- This part leads a loom of cables and one brake hose along the outside of a chassis rail on a small driverless mower.
- The rail is a steel tube with a flat, upright outer face 60 mm high. Measure outward from that face, and up or down from its lower edge.
- The loom runs level, lengthwise, in two layers centred 9 mm above and 12 mm below that edge. It fills the space from 14 to 73 mm out. The thickest cable is 16 mm.
- A rubber edging strip made for 3 mm sheet must fit wherever cables touch.
- A tyre turns about 140 mm out from the rail.
- Load: the loom's weight and shaking, some tens of newtons.
- Wet, dirty, hosed down.
- 120 a year.

The rubber strip fits 3 mm sheet, so the eye is a flat 3 mm S235 plate, laser-cut and welded on edge to the rail. No bend is needed.

Its window is 68 × 42 mm, from 10 to 78 mm out and from 22 mm below the rail's edge to 20 above. That holds both layers of the loom with the 1 mm that the rubber takes on each side. The corners have 8 mm radii so that the strip can follow them.

The plate reaches 86 mm out, well short of the tyre. Its root runs 48 mm up the rail's face, higher than the outer end, because the weld has to carry the overhang. The part that hangs below the rail has nothing to be welded to. The outer corners are rounded 12 mm, so they do not catch a sleeve or a cable during fitting.

The part in CadQuery (millimetres):

```python
"""Cable eye. x runs outward from the rail's face, y up from a line 2 mm below the rail's lower edge."""

import cadquery as cq

EYE_T = 3
EYE_WINDOW = (10, -20, 78, 22, 8)

x0, y0, x1, y1, r = EYE_WINDOW

window = (
    cq.Workplane("XY")
    .center((x0 + x1) / 2, (y0 + y1) / 2)
    .rect(x1 - x0, y1 - y0)
    .extrude(EYE_T / 2, both=True)
    .edges("|Z")
    .fillet(r)
)

result = (
    cq.Workplane("XY")
    .polyline([(0, -30), (86, -30), (86, 30), (0, 50)])
    .close()
    .extrude(EYE_T / 2, both=True)
    .edges("|Z and >X")
    .fillet(12)
    .edges("|Z and <X and <Y")
    .fillet(6)
    .cut(window)
)
```
